Top plate of a drone's hub; two hubs an aircraft, 400 plates a year. It ties three arm blocks and two rail blocks together.

Datum: the aircraft's middle; y toward the hub, sizes in mm. All blocks end flush under the plate.

- Arm blocks, 44.45 wide: reference points at (0, 462), pointing along y, and at (±238, 411), pointing 10° from x toward +y. Each has M4 threads 10 and 90 behind its point and 4 mm pins 82 behind it, all 17.5 off its centreline.
- Rail blocks: threads at x = ±152, y = 256, 271, 286; pins at x = ±142, y = 256, 286.
- Posts with M4 threads at (±93.7, 452.4) and (±188.7, 310.5). A hood's wall passes 6 outside their centres. Its inner wall presses on a foam tape stuck to the plate, x = -136 to 136, y = 249.5 to 264.5.
- A circuit board below spans y = 258 to 318; the plugs in its middle must be reached from above.
- Cables pass at (62, 400), in a grommet for a 20 mm hole and 3 mm sheet.
- Each side arm pulls or pushes its two pins with 3.2 kN, level.

The load lies in the plane of the plate, so a flat 3 mm sheet carries it without ribs. Each pin brings 1.6 kN. The chamfers leave it 4 × 2.4 mm to bear on, which is a bearing stress of 167 MPa. 7075-T6 yields at about 500 MPa, so a single full load is borne three times over. But the load changes all through a flight, and there fatigue decides. Smooth 7075-T6 bears about ±160 MPa for 5 × 10⁸ cycles, and breaks at about 570 MPa. A swing from nothing to full load is ±83 MPa about a mean of 83 MPa: 83/160 + 83/570 = 0.67, a factor of 1.5. The hole's edge and the anodising take some of that, so the margin is narrow, and the pin holes must be looked over for cracks at each overhaul.

The pins fit 4.0 mm holes and take the force. The 22 screws have 4.5 mm holes and only clamp, so they need not line up exactly. The plate is drilled and routed from sheet, chamfered 0.3 mm on both faces, which the program does not draw, and anodised. A blanking tool would not pay at 400 a year.

A finger runs out over each side block, and the rest of the outer edge follows the hood. The inner edge runs straight at y = 247, which leaves 18 mm of plate before the window for the foam tape. At the posts the edge is 4.6 mm from the hole's centre, which leaves 2.4 mm of metal and 1.3 mm to the hood. A window of 110 × 86 mm with 12 mm corners lets a hand reach the plugs. The outline and the fixing holes suit either hub.

CAD program (FreeCAD, mm):

```python
"""Upper plate."""

import math
import FreeCAD as App
import Part
from FreeCAD import Vector

END_MOTOR_Y = 1005
SIDE_MOTOR = (884, 525)
SWEEP = 10  # side arms, away from the middle
END_REACH = 543
REAR_REACH = 656
CLEAR = {3: 3.4, 4: 4.5, 5: 5.5, 6: 6.6}
BLOCK = 44.45  # square of the root blocks, height of the rails
BLOCK_ROWS = (-17.5, 17.5)
BLOCK_SCREWS = [(x, y) for x in (-10, -90) for y in BLOCK_ROWS]
BLOCK_PINS = [(-82, y) for y in BLOCK_ROWS]
SHEAR_PIN = (4, 10)  # locates a block on the plates and carries the arms' moment, 1.6 kN a pin at most
PLATE = 3
PLATE_EDGE, PLATE_NOSE = 247, 458
PLATE_WINDOW = (0, 308, 110, 86)  # centre and size; the board's plugs are reached through it
LEAD_HOLE = (62, 400, 20)  # camera and servo leads: x, y, diameter
POST_D = 15
POST_SCREW_Z = -4
COVER_WALL = 1.8
COVER_DRAFT = 3
COVER_RIM = -24
COVER_PLAN = [(84, 467, 40), (122, 453, 30), (240, 365, 18), (177, 276, 30), (175, 236, 13), (134, 236, 14), (104, 257, 30)]  # x, y, corner radius
RAIL_X = 150
RAIL_W = 31.75
RAIL_END = 245
CORNER_SCREWS = [(2, 11), (2, 26), (2, 41)]
CORNER_PINS = [(-8, 11), (-8, 41)]
Z = Vector(0, 0, 1)
SIDES = (-1, 1)


def rounded_outline(corners):
    """Face through (x, y, corner radius) points."""
    points = [Vector(x, y, 0) for x, y, radius in corners]
    arcs = []
    for i, (x, y, radius) in enumerate(corners):
        corner = points[i]
        back = (points[i - 1] - corner).normalize()
        ahead = (points[(i + 1) % len(points)] - corner).normalize()
        half_angle = back.getAngle(ahead) / 2
        reach = radius / math.tan(half_angle)
        middle = corner + (back + ahead).normalize() * (radius / math.sin(half_angle) - radius)
        arcs.append((corner + back * reach, middle, corner + ahead * reach))
    edges = []
    for i, arc in enumerate(arcs):
        edges.append(Part.Arc(*arc).toShape())
        edges.append(Part.LineSegment(arc[2], arcs[(i + 1) % len(arcs)][0]).toShape())
    return Part.Face(Part.Wire(edges))


def both_sides(half):
    return [*half, *[(-p[0], *p[1:]) for p in reversed(half)]]


def drilled(d, length, places):
    """Cylinders for holes through length, centred on the places."""
    return [Part.makeCylinder(d / 2, length, p - Z * (length / 2)) for p in places]


def pos(x, y):
    return App.Placement(Vector(x, y, 0), App.Rotation())


def turn(angle):
    return App.Placement(Vector(0, 0, 0), App.Rotation(Z, angle))


HUB_ROOTS = [  # reference points of the arm blocks: left, middle, right
    pos(-SIDE_MOTOR[0], SIDE_MOTOR[1]) * turn(180 - SWEEP) * pos(-REAR_REACH, 0),
    pos(0, END_MOTOR_Y - END_REACH) * turn(90),
    pos(*SIDE_MOTOR) * turn(SWEEP) * pos(-REAR_REACH, 0)]
LEAN = math.tan(math.radians(COVER_DRAFT))


def skirt_point(facet, share, side):
    """A point on the outside of the cover's skirt at screw height, and the level way out there."""
    a, b = (Vector(side * p[0], p[1], 0) for p in COVER_PLAN[facet:facet + 2])
    out = Z.cross(b - a).normalize() * side
    return a + (b - a) * share - out * (LEAN * (POST_SCREW_Z - COVER_RIM)) + Z * POST_SCREW_Z, out


SKIRT = [skirt_point(facet, share, side) for facet, share in ((0, 0.35), (2, 0.68)) for side in SIDES]
POSTS = [point - out * (COVER_WALL + POST_D / 2) - Z * POST_SCREW_Z for point, out in SKIRT]
PLATE_SCREWS = [*[root.multVec(Vector(*p, 0)) for root in HUB_ROOTS for p in BLOCK_SCREWS],
                *[Vector(side * (RAIL_X + x), RAIL_END + y, 0) for side in SIDES for x, y in CORNER_SCREWS],
                *POSTS]
PLATE_PINS = [*[root.multVec(Vector(*p, 0)) for root in HUB_ROOTS for p in BLOCK_PINS],
              *[Vector(side * (RAIL_X + x), RAIL_END + y, 0) for side in SIDES for x, y in CORNER_PINS]]


def hub_plate():
    """The plate with its outline and round holes, still without the window."""
    finger = [HUB_ROOTS[2].multVec(Vector(x, y * BLOCK / 2, 0)) for x, y in ((-82, 1), (0, 1), (0, -1), (-42, -1))]
    side = RAIL_X + RAIL_W / 2
    half = [(92, PLATE_NOSE, 12), (119, 448, 20), *[(p.x, p.y, r) for p, r in zip(finger, (4, 2, 2, 4))], (230, 361, 12), (side, 270, 20), (side, PLATE_EDGE, 2)]
    plate = rounded_outline(both_sides(half)).extrude(Z * PLATE)
    holes = [*drilled(CLEAR[4], 10, PLATE_SCREWS),
             *drilled(SHEAR_PIN[0], 10, PLATE_PINS),
             *drilled(LEAD_HOLE[2], 10, [Vector(*LEAD_HOLE[:2], 0)])]
    return plate.cut(holes)


x, y, width, height = PLATE_WINDOW
window = rounded_outline([(x + i * width / 2, y + j * height / 2, 12) for i, j in ((-1, -1), (1, -1), (1, 1), (-1, 1))])
result = hub_plate().cut(window.extrude(Z * PLATE))
Part.show(result)
```
